A night bolt in the edge of an entrance door needs a housing that carries its crank and guides. From the crank's axis, with x toward the leaf's edge, y up and z toward the room from the middle of the bolt's thickness, five posts 4.2 mm in diameter and 14 mm long start at z = -5.7 and stand at (-13.5, -8.15), (26.1, -8.15), (20, -34.85) and (±27.5, 9.8); they guide the bolt, stop the crank and back its detent spring. The bolt is 8 mm thick and slides along x, centred 21.5 mm below the axis; the crank turns on a 14 mm journal, and a flat cover closes the room side at the posts' ends. The housing joins a faceplate whose back is at x = 77, and enters the leaf through a window 67 mm high and 25 mm wide, centred on y = -10.5 and z = 0, with a wall at x = -36.5. Indoors, 4,000 a year.

The posts set everything in this mechanism, so the housing is first of all a flat floor that holds them accurately. It is laser-cut from 1.5 mm DC01 with all its holes in one pass, then folded into a tray. The steel is soft enough for self-clinching posts pressed into 4.2 mm holes.

The tray is 65 mm high and 111 mm long, so it passes the window and stops short of the wall behind. Its two walls are 14 mm high over the floor's outer face, the same as the posts, and the cover lies on both. The floor's inner face is 0.2 mm from the bolt, which therefore slides on it without a separate guide.

The ends stay open: one for the bolt, whose faceplate is welded on there. The journal's hole is 14.3 mm. The tray is zinc-plated after welding, before the posts go in.

CAD program (OpenSCAD, mm):

```openscad
// Night case.

$fn = 96;

T = 1.5;
PLATE = 3;
BEND_R = 1.5;
BACKSET = 80;
KNOB_Z = 117;
CASE_BACK = 34;
CASE_FRONT = BACKSET - PLATE;
NIGHT_CASE = [74, 139];
CRANK_R = 22;
CRANK_W = 11;
CRANK_FLATS = 15;
JOURNAL = 14;
DRAWN = -30;  // the crank's angles from straight down
THROWN = 60;
PIN_THROWN = [sin(THROWN), -cos(THROWN)] * CRANK_R;
NIGHT_H = 22;
NIGHT_DROP = 21.5;
NIGHT_PLAY = 0.5;
NIGHT_LOW = NIGHT_CASE[0] - KNOB_Z;
NIGHT_HIGH = NIGHT_CASE[1] - KNOB_Z;
POST_D = 4.2;
POST_L = 14;
FLOOR_Z = -5.7;
DETENT_T = 0.8;
DETENT_SPAN = 55;
DETENT_PRELOAD = 0.6;
DETENT_Y = CRANK_FLATS / 2 - DETENT_PRELOAD;
GUIDE = (NIGHT_H + NIGHT_PLAY + POST_D) / 2;  // posts on both sides of the bolt guide it; the upper two also stop the crank
STOP_Y = GUIDE - NIGHT_DROP;
STOP_GAP = (CRANK_W + POST_D) / 2;
POSTS = [
    [-(STOP_GAP + STOP_Y * sin(DRAWN)) / cos(DRAWN), STOP_Y],
    [PIN_THROWN.x + sqrt(pow(STOP_GAP, 2) - pow(STOP_Y - PIN_THROWN.y, 2)), STOP_Y],
    [20, -NIGHT_DROP - GUIDE],
    for (side = [-1, 1]) [side * DETENT_SPAN / 2, DETENT_Y + DETENT_T + POST_D / 2]
];
top = FLOOR_Z + POST_L;
eps = 0.01;

// Block as long as the case, inset from its sides and floor, with rounded lower edges.
// It runs past the case's ends and top by over.
module trough(inset, r, over = 0) {
    low = NIGHT_LOW + inset;
    high = NIGHT_HIGH - inset;
    bend_z = FLOOR_Z + inset + r;
    translate([-CASE_BACK - over, 0, 0])
        rotate([90, 0, 90])
            linear_extrude(CASE_BACK + CASE_FRONT + 2 * over)
                hull() {
                    for (y = [low + r, high - r])
                        translate([y, bend_z]) circle(r);
                    translate([low, bend_z]) square([high - low, top + over - bend_z]);
                }
}

module floor_hole(d) {
    translate([0, 0, FLOOR_Z - eps]) cylinder(d = d, h = T + 2 * eps);
}

module case() {
    difference() {
        trough(0, BEND_R + T);
        trough(T, BEND_R, eps);
        floor_hole(JOURNAL + 2 * 0.15);
        for (p = POSTS)
            translate(p) floor_hole(POST_D);
    }
}

case();
```
